Where the two arms on one side of a scissor lift cross, a pin joins them. Please design it for 80 pieces a year.

Start from the outer arm's outside face. The outer arm is 20 mm thick and turns on the pin in a PTFE-lined bronze bush, 22 mm inside and 20 mm long. After 0.5 mm of play comes a boss of 29.5 mm and then the inner arm, 20 mm; both are reamed to 22 mm and hold the pin. The stack ends at 70 mm.

With a pallet on the outermost roller the outer arm loads the pin with 13 kN across its axis. The outer arm turns by 53° on the pin at each lift. Outside the stack 10 mm is free, and inside it 12 mm, where a cable passes. The pin goes in from outside and must come out again for service. With the deck down, a cable trunking 44 mm outside the stack bars its way; with the deck raised on its two service props, the way out is clear.

The pin is held in the boss and inner arm and carries the outer arm on its free end. The load acts 10.5 mm from the boss, so it bends the pin with 13 kN x 10.5 mm = 137 Nm, or about 130 MPa at 21.95 mm diameter. Bush pressure is 13 kN / (22 x 20) = 30 MPa. Strength is therefore easy, and wear in the lined bush decides the material: 42CrMo4, turned, hardened and ground smooth, then blackened.

A head 29 mm wide and 4 mm thick stops it on the outside. On the inside a circlip sits in a groove 70.8 mm from the head, which leaves 0.8 mm of float over the 70 mm stack. The tail ends 6.1 mm past the inner arm, clear of the cable, and its chamfer helps it into the bores. With its head the pin is 80.1 mm long, so it comes out only with the deck raised, and there it helps to hold the deck up. So one first takes the pallet off, sets the deck down on both service props and holds it with a hoist as well, because the props stand off its middle and can't keep it level alone. Then one removes the circlip and pushes, one pin at a time.

The part in CadQuery (millimetres):

```python
"""Centre pin."""

import cadquery as cq

arm_t = 20
arm_gap = 30
pin_d = 22
centre_grip = 2 * arm_t + arm_gap
ram_pin_d = 25
ram_head_d = 54


def spun(*outline):
    """Revolves an outline of (diameter, z) about Z."""
    return (
        cq.Workplane("XZ")
        .polyline([(d / 2, z) for d, z in outline])
        .close()
        .revolve(360, (0, 0), (0, 1))
    )


CIRCLIP = {22: 21, 25: 23.9, 40: 37.5}  # DIN 471 grooves, 1.3 wide; 1.85 on 40
head_t, pin_tail, pin_float, pin_heads = 4, 4, 0.8, {pin_d: pin_d + 7, ram_pin_d: ram_head_d}


def pin_outline(d, length):
    """Diameters and places along a headed pin, from the head's back to the tail."""
    shank, groove, end = d - 0.05, length + pin_float, length + pin_float + 1.3 + pin_tail
    return [
        (pin_heads[d], -head_t),
        (pin_heads[d], 0),
        (shank, 0),
        (shank, groove),
        (CIRCLIP[d], groove),
        (CIRCLIP[d], groove + 1.3),
        (shank, groove + 1.3),
        (shank, end - 1),
        (shank - 2, end),
    ]


def pin(d, length):
    outline = pin_outline(d, length)
    return spun((0, outline[0][1]), *outline, (0, outline[-1][1]))


result = pin(pin_d, centre_grip)
```
